- The removable nose of a pipette controller: it holds a soft pipette holder and a disc filter against the housing. Users unscrew it by hand after an overfill.
- Datum: its top rim, on the axis.
- Housing flange: male thread 35 x 2 mm, down to 7 mm below the rim. Round it the housing's two halves form a lip 36.7 mm across, reaching 0.9 mm below the rim; the cone must keep the halves from spreading.
- Filter: 29 mm across, lower face 10 mm down.
- Silicone holder, put in from above: 17.4 mm across at its shoulder, 59 mm down, and 19.6 mm across 22 mm higher. A snout about 13 mm across goes on to 60.9 mm.
- Loads: 50 N in any direction at the lower end; 300 N·mm to unscrew.
- Steam at 121 °C for 20 minutes, repeatedly; ethanol.
- At most 45 mm wide. 20,000 a year.

Steam at 121 °C decides the material: ABS would soften, polypropylene keeps its shape. At this volume it is injection moulded, on a core that unscrews from the thread. Smooth and round all over, the cone would turn with that core. So the collar has twelve ribs along the axis, 0.5 mm high, by which the mould holds it; they make it 40 mm across, within the 45 mm allowed. They run up to the rim and narrow away from it, so that the cone still slides out of the mould.

The thread leads to a collar 39 mm across, which leaves 2 mm of wall outside it. At that width 300 N·mm takes only 300 / 19.5 = 15 N at the surface, so the hand could do without the ribs; the mould can't.

Below the collar a slimmer barrel follows the holder, again with a 2 mm wall. For 50 N sideways at the tip, the barrel's root sees 50 N x 48.5 mm = 2400 N·mm. With a section modulus of about 810 mm³ that is 3 MPa, low for PP.

The bore is 0.4 mm smaller than the holder, so it grips it. A floor 2 mm thick with a 13 mm hole stops the holder when a pipette is pulled, and a push from below frees it for washing.

The top 1 mm of the bore widens to 37.1 mm and surrounds the housing's lip with 0.2 mm to spare.

The model, in FreeCAD:

```python
"""Nose cone."""

import math

import FreeCAD as App
import Part
from FreeCAD import Vector

WALL = 2
COLLAR_R, COLLAR_H, CONE_L, CONE_R, TIP_R = 19.5, 12.5, 61, 12.7, 10.5
THREAD_D = 35
THREAD_L = 7
HOOP_R, HOOP_H = 18.55, 1  # the cone's rim hoops a lip of both shells
HOLDER_Z = -59
HOLDER_TOP = -14
RIBS, RIB_H, RIB_L = 12, 0.5, 9.5  # the mould holds the collar by them while its core unscrews


def turned(*points):
    """A round body about z from (radius, height) points; a third number rounds that corner."""
    corners = [Vector(p[0], 0, p[1]) for p in points]
    joints = []  # where the outline enters, rounds and leaves each corner
    for i, corner in enumerate(corners):
        if len(points[i]) < 3:
            joints.append((corner, None, corner))
            continue
        radius = points[i][2]
        back = (corners[i - 1] - corner).normalize()
        ahead = (corners[(i + 1) % len(corners)] - corner).normalize()
        half = back.getAngle(ahead) / 2
        reach = radius / math.tan(half)
        middle = corner + (back + ahead).normalize() * (radius / math.sin(half) - radius)
        joints.append((corner + back * reach, middle, corner + ahead * reach))
    edges = []
    for i, (start, middle, end) in enumerate(joints):
        edges.append(Part.LineSegment(joints[i - 1][2], start).toShape())
        if middle:
            edges.append(Part.Arc(start, middle, end).toShape())
    profile = Part.Face(Part.Wire(edges))
    return profile.revolve(Vector(0, 0, 0), Vector(0, 0, 1), 360)


def cone_bore(z):
    """Radius inside the cone's barrel."""
    return TIP_R - WALL + (CONE_R - TIP_R) * (z - HOLDER_Z) / (HOLDER_TOP - HOLDER_Z)


def rib(turn):
    """A rib of the collar, which narrows away from the rim so that it leaves the mould."""
    top, low = COLLAR_R - 0.5, COLLAR_R - 0.74  # rooted in the wall, and leaning with it
    corners = [Vector(top, -0.8, 0), Vector(top, 0.8, 0), Vector(low, 0.65, -RIB_L), Vector(low, -0.65, -RIB_L)]
    part = Part.Face(Part.makePolygon(corners + corners[:1])).extrude(Vector(0.5 + RIB_H, 0, 0))
    part.rotate(Vector(0, 0, 0), Vector(0, 0, 1), turn)
    return part


bore, floor = THREAD_D / 2, WALL - COLLAR_H

result = turned((COLLAR_R, 0), (COLLAR_R - 0.3, -COLLAR_H + 0.5, 2.5), (CONE_R + 0.1, -COLLAR_H, 2), (TIP_R - 0.1, -CONE_L, 2), (6.5, -CONE_L), (6.6, HOLDER_Z),
              (cone_bore(HOLDER_Z), HOLDER_Z), (cone_bore(floor), floor, 2.5), (bore - 0.2, floor + 0.3, 1), (bore, -THREAD_L - 1), (bore, -HOOP_H), (HOOP_R, -HOOP_H), (HOOP_R + 0.05, 0))
for k in range(RIBS):
    result = result.fuse(rib(360 * k / RIBS))
Part.show(result)
```
